Datum: pivot axis and the blade's front face; x right, y toward the tips, z forward.

- Function: grip and lever for the blade of one-hand pruning shears. The blade is a wear part and will be changed several times.
- Blade tang: 3 mm plate behind z = 0, between x = -26 and -12.5, down to y = -45. Its two M5 screws, at (-17.8, -22.6) and (-19, -37.5), have 9 mm hexagon heads behind the plate and are 12 long.
- Opening spring: 14 outside, 11.6 inside, axis along x at y = -35, z = 0. With the jaws closed its end rests at x = -10.
- Closing stop: a buffer of 10 diameter inside the spring, its face at x = -1 when closed. It pushes back with 940 N.
- Hand: 90 wide, centred 110 from the pivot, up to 300 N.
- Rain, sap and grit; easy to spot in grass; light, as the tool is limited to 300 g.
- Yearly need: 40,000.

Blade changes settle the fastening. Threads in aluminium would wear with repeated undoing, so the screws pass through into steel M5 nuts. These drop into hexagon pockets in the front face, 8.3 mm across flats with round corners that a cutter can make. Pockets 4.7 deep leave 4.3 mm of metal under the nuts, and the 12 mm screws end flush.

The handle is drop forged in 6061-T6 for low mass and a stiff grip, then powder coated orange. The tang's seat is milled from behind, 0.05 mm wider all round, so its walls carry the torque. Seat and nut pockets are masked from the powder: a coat of 0.06 mm or more on each wall would fill the seat's play and keep the tang out. Clearance of 14.5 mm round the screw heads admits a 9 mm socket.

A peg of 10 mm diameter stands 9 mm out from a flat land. It centres the spring with 0.8 mm to spare all round, and its end meets the buffer. Lying in the forging's parting plane, it needs no side action in the die. The flanks have 4° of draft.

The part in FreeCAD (millimetres):

```python
"""Blade handle."""

import math
import FreeCAD as App
import Part
from FreeCAD import Vector


def polar(radius, angle, aside=0, about=(0, 0)):
    """The point at radius along a ray, and aside to the left of it."""
    c, s = math.cos(math.radians(angle)), math.sin(math.radians(angle))
    return about[0] + radius * c - aside * s, about[1] + radius * s + aside * c


LOCK_ANGLE = -59
TONGUE_NOSE = 9.7
SCREW_HOLE = 5.2
NUT_H = 4.7
NUT_TURN = 26
NUT_POCKET_AF, NUT_POCKET_R = 8.3, 1  # the pockets' corners are round
BLADE_SCREWS = [(-17.8, -22.6), (-19, -37.5)]
NUT_POCKETS = [[(*polar(NUT_POCKET_AF / math.sqrt(3), NUT_TURN + a, 0, at), NUT_POCKET_R) for a in range(0, 360, 60)] for at in BLADE_SCREWS]
BLADE_T = 3
LOCK_ROOT = TONGUE_NOSE - 0.8
BLADE_WAIST = (-13, 2)
BLADE_NOTCH = polar(LOCK_ROOT, LOCK_ANGLE, -2.4)
BLADE_TANG = [(-24.2, -21, 10), (-25.8, -43.8, 6.2), (-12.9, -44.6, 6.2), (-12.6, -28.1, 5)]
HANDLE_T, DRAFT = 18, 4
GRIP_FROM, GRIP_TAPER = -56, 0.02  # the grips thin toward their ends
FLANK = [(math.sin(0.15 * k) / math.sin(1.5), (k / 10) ** 2.4) for k in range(11)]  # share of the height, share of the way in
BLADE_HANDLE = [
    (-19, -11.8, -18.3, -15), (-22.6, -13.2, -20.3, -16), (-25.6, -19, -22, -20.5), (-29.4, -28, -25.2, -29), (-31.6, -36.8, -27, -37),
    (-29.3, -45.6, -25, -45), (-25.9, -58, -21.5, -57.5), (-23, -75.5, -18.8, -75), (-22.5, -95, -18.5, -95), (-24, -115.5, -20.5, -115.5),
    (-27.4, -135.5, -24.3, -135.5), (-30.2, -147, -27.3, -146), (-30.7, -152.3, -28.2, -149.8), (-27.6, -155, -27.2, -151.2),
    (-24.8, -153, -26, -150.2), (-22.6, -146, -24.6, -145.5), (-16.4, -125, -19, -125), (-12.4, -105, -15.2, -105), (-11, -85, -13.5, -85),
    (-11, -66, -13.5, -66), (-9.9, -51, -12.4, -51), (-8.7, -37, -11.2, -37), (-8.9, -24.5, -11.2, -25.5), (-11.5, -18.3, -13.4, -20),
    (-15, -13.3, -16.2, -16)]
SEAT_PLAY = 0.05
SOCKET_D = 14.5  # room for a 9 mm socket round the heads of the blade's screws
BLADE_SEAT = [(*BLADE_WAIST, 0), *BLADE_TANG, (*BLADE_NOTCH, 0)]
SPRING_Y = -35
SPRING_FROM = -10
PEG_D, PEG_TO, PEG_CHAMFER, LAND_D = 10, -1, 0.5, 16


def outline(corners, play=0):
    """A face from corners (x, y, radius), wider all round by play."""
    at = [Vector(x, y, 0) for x, y, _ in corners]
    bends = []
    for i, (_, _, radius) in enumerate(corners):
        back = (at[i - 1] - at[i]).normalize()
        ahead = (at[(i + 1) % len(at)] - at[i]).normalize()
        half = back.getAngle(ahead) / 2
        reach = radius / math.tan(half)
        middle = at[i] + (back + ahead).normalize() * (radius / math.sin(half) - radius)
        bends.append((at[i] + back * reach, middle, at[i] + ahead * reach))
    edges = []
    for i, (start, middle, end) in enumerate(bends):
        edges.append(Part.LineSegment(bends[i - 1][2], start).toShape())
        if corners[i][2]:
            edges.append(Part.Arc(start, middle, end).toShape())
    face = Part.Face(Part.Wire(edges))
    return face.makeOffset2D(play, 2) if play else face


def spline(points, start, end, knots):
    """An edge along the smooth cubic through points at knots, with its derivatives at both ends."""
    last = len(points) - 1
    # each inner pole is base - share * the next pole
    base = points[0] + start * ((knots[1] - knots[0]) / 3)
    share = 0.0
    steps = [(base, share)]
    for i in range(1, last):
        a, b, c, d, e = (knots[min(max(j, 0), last)] for j in range(i - 2, i + 3))
        before = (d - c) ** 2 / ((d - b) * (d - a))
        after = (c - b) ** 2 / ((d - b) * (e - b))
        pivot = 1 - before - after - before * share
        base = (points[i] - base * before) * (1 / pivot)
        share = after / pivot
        steps.append((base, share))
    poles = [points[-1], points[-1] - end * ((knots[-1] - knots[-2]) / 3)]
    for base, share in reversed(steps):
        poles.append(base - poles[-1] * share)
    poles.append(points[0])
    poles.reverse()
    curve = Part.BSplineCurve()
    curve.buildFromPolesMultsKnots(poles, [4] + [1] * (last - 1) + [4], knots, False, 3)
    return curve.toShape()


def forging(points):
    """A handle as forged: drafted, rounded flanks rise both ways from the parting line to the crowns."""
    run = [0.0]
    for a, b in zip(points, points[1:] + points[:1]):
        run.append(run[-1] + math.dist(a[:2], b[:2]))
    tail = points.index(min(points, key=lambda p: p[1]))
    levels = []
    for rise, share in FLANK:
        ring = []
        for x, y, crown_x, crown_y in points:
            inward = Vector(crown_x - x, crown_y - y, 0)
            lean = HANDLE_T / 2 * math.tan(math.radians(DRAFT)) / inward.Length
            p = Vector(x, y, 0) + inward * (lean * rise + (1 - lean) * share)
            ring.append(Vector(p.x, p.y, rise * (HANDLE_T / 2 + GRIP_TAPER * (p.y - GRIP_FROM))))
        nose_way, tail_way = (ring[i + 1] - ring[i - 1] for i in (0, tail))
        levels.append(Part.Wire([
            spline(ring[:tail + 1], nose_way * (1 / 8), tail_way * (1 / 7), run[:tail + 1]),
            spline(ring[tail:] + ring[:1], tail_way * (1 / 8), nose_way * (1 / 9), run[tail:])]))
    above = Part.makeBox(400, 400, HANDLE_T, Vector(-200, -200, HANDLE_T / 2))
    half = Part.makeLoft(levels, True, False, False, 8).cut(above)  # the flat of the head
    return half.fuse(half.mirror(Vector(0, 0, 0), Vector(0, 0, 1)))


handle = forging(BLADE_HANDLE).cut(outline(BLADE_SEAT, SEAT_PLAY).extrude(Vector(0, 0, -HANDLE_T)))
for x, y in BLADE_SCREWS:
    handle = handle.cut(Part.makeCylinder(SOCKET_D / 2, HANDLE_T, Vector(x, y, -BLADE_T), Vector(0, 0, -1)))
for pocket in NUT_POCKETS:
    handle = handle.cut(outline(pocket).extrude(Vector(0, 0, NUT_H)).translated(Vector(0, 0, HANDLE_T / 2 - NUT_H)))
for x, y in BLADE_SCREWS:
    handle = handle.cut(Part.makeCylinder(SCREW_HOLE / 2, 2 * HANDLE_T, Vector(x, y, -HANDLE_T)))

spring_seat = Vector(SPRING_FROM, SPRING_Y, 0)
land = Part.makeCylinder(LAND_D / 2, PEG_TO - SPRING_FROM, spring_seat, Vector(1, 0, 0))
peg = Part.makeCylinder(PEG_D / 2, PEG_TO - SPRING_FROM, spring_seat, Vector(1, 0, 0))
peg = peg.makeChamfer(PEG_CHAMFER, [max(peg.Edges, key=lambda e: e.CenterOfMass.x)])
handle = handle.cut(land).fuse(peg)

result = handle
Part.show(result)
```
